Four motor drives stand on an aluminium lid that closes a box from below; this seal keeps water out and also has to lead the drives' heat from the lid into the box. The lid is 242 × 272 mm and the box's opening 198 × 224 mm, both on one centre. Eight rivet nut heads, 13 mm across and 1.6 mm high, stand on the sealing face at every combination of x = −110, 0, 110 and y = −124, 0, 124 except the centre, and the lid is pulled down onto them. It may be under 500 mm of water. Annual quantity: 60.

Foam would seal but insulate. I use solid silicone sheet of a heat-conducting grade, which stays elastic when the drives are warm. It must be a very soft gap-pad grade, about Shore 00 50. That yields by 20% at roughly 0.2 MPa, which is 4 kN in all or 0.5 kN a screw. Ordinary sheet of 30 Shore A or harder won't do: in a ring 22 mm wide and 2 mm thick it can hardly bulge sideways, and would ask well over 100 kN where eight M6 screws give about 50 kN, so the lid would never reach the nut heads.

The nut heads fix the squeezed height at 1.6 mm. A 2 mm sheet is therefore compressed by 20% wherever the lid seats, however hard the screws are tightened. The ring fills the whole overlap of lid and box, because area helps the heat as much as the seal. That leaves about 20,000 mm² after the holes. At 1 W/m·K and 1.6 mm it passes about 12.7 W/K.

Eight 13.5 mm holes clear the nut heads by 0.25 mm all round. At least 4.2 mm of silicone remains on each side of them, so the seal isn't broken at any screw. The piece is flat and laser cut from sheet, and 60 a year need no die.

CAD program (CadQuery, mm):

```python
"""Rack gasket. The common centre of lid and opening lies at x = 404, y = 0; the sheet's lower face is at z = 0."""

import cadquery as cq

RACK_X = 404
RACK_SIZE = (242, 272)
RACK_OPENING = (198, 224)
RACK_SCREWS = [(RACK_X + x, y) for x in (-110, 0, 110) for y in (-124, 0, 124) if x or y]
RIVET_NUT = {6: (9, 13, 22), 8: (11, 15, 26), 10: (13, 19, 28)}  # hole, head, length


def holes(sheet, d, places):
    """Holes through the sheet in hand."""
    return sheet.cut(cq.Workplane("XY").pushPoints(places).circle(d / 2).extrude(RACK_GASKET_T))


RACK_GASKET_T = 2

opening = (
    cq.Workplane("XY")
    .box(*RACK_OPENING, RACK_GASKET_T, centered=(True, True, False))
    .edges("|Z")
    .fillet(8)
)

gasket = (
    cq.Workplane("XY")
    .box(*RACK_SIZE, RACK_GASKET_T, centered=(True, True, False))
    .edges("|Z")
    .fillet(12)
    .cut(opening)
    .translate((RACK_X, 0, 0))
)
gasket = holes(gasket, RIVET_NUT[6][1] + 0.5, RACK_SCREWS)

result = gasket
```
